Fourteen cables, 4 to 9 mm thick, leave a standing steel tube at the centre of a robot's turning column and bend sharply backward into a passage. The liner turns with the column, ±185°, and must keep them off the tube's edge.

Take the top face of the column's lip seal as zero. The tube, 60 mm in bore, ends 0.5 mm below it. Above the seal the column leaves a recess 85 mm across and 3 mm high, then a 74 mm hole that opens into the passage's floor at 7 mm. The seal will be pressed in after the liner and stays put. Some oil mist and temperatures to 45 °C are likely. We need 1,000 a year.

Cables rub here at every turn, so the liner is acetal, which is slippery, wears well and doesn't mind oil. It is a plain round shape, and at 1,000 a year turning it from bar avoids a mould.

A flange 84.8 mm across and 3 mm thick fills the recess. The seal shuts it in from below, so it needs no screws.

The skirt hangs 29.5 mm into the tube, so cables that lean over still touch plastic. At 58.8 mm outside it clears the standing tube by 0.6 mm all round. Its 52 mm bore has an area of 2,120 mm², and the cables fill less than a quarter of it, which lets them shift as they twist.

The top rises to 9 mm, 2 mm above the passage's floor. Its inner edge is rounded to 8 mm, because the cables bear there as they turn backward.

CAD program (OpenSCAD, mm):

```openscad
// Cable liner.

$fn = 180;

TUBE_D = 68;
TUBE_BORE = 60;
TUBE_SEAL = [TUBE_D, 85, 8];  // DIN 3760
// turns with the column and keeps the cables off the standing tube; the tube's seal holds it up
LINER_BORE = 52;
LINER_FLANGE = 3;
LINER_TOP = 9;
LINER_SKIRT = 30;
TUBE_WAY_D = TUBE_D + 6;

LEAD = 1;          // chamfer at the foot of the skirt
FLANGE_EDGE = 0.3; // chamfers of the flange
ROUND = 1.5;
MOUTH = 8;         // rounding where the cables enter the bore

bore_r = LINER_BORE / 2;
skirt_r = TUBE_BORE / 2 - 0.6;
flange_r = TUBE_SEAL[1] / 2 - 0.1;
collar_r = TUBE_WAY_D / 2 - 0.2;

// Points of a quarter circle, counterclockwise from an angle.
function quarter(x, y, r, from, steps = 24) =
    [for (k = [0 : steps]) let (a = from + 90 * k / steps) [x + r * cos(a), y + r * sin(a)]];

// (radius, height) points
LINER = concat(
    quarter(bore_r + ROUND, -LINER_SKIRT + ROUND, ROUND, 180),
    [
        [skirt_r - LEAD, -LINER_SKIRT],
        [skirt_r, -LINER_SKIRT + LEAD],
        [skirt_r, 0],
        [flange_r - FLANGE_EDGE, 0],
        [flange_r, FLANGE_EDGE],
        [flange_r, LINER_FLANGE - FLANGE_EDGE],
        [flange_r - FLANGE_EDGE, LINER_FLANGE],
        [collar_r, LINER_FLANGE]
    ],
    quarter(collar_r - ROUND, LINER_TOP - ROUND, ROUND, 0),
    quarter(bore_r + MOUTH, LINER_TOP - MOUTH, MOUTH, 90)
);

module liner() {
    rotate_extrude()
        polygon(LINER);
}

liner();
```
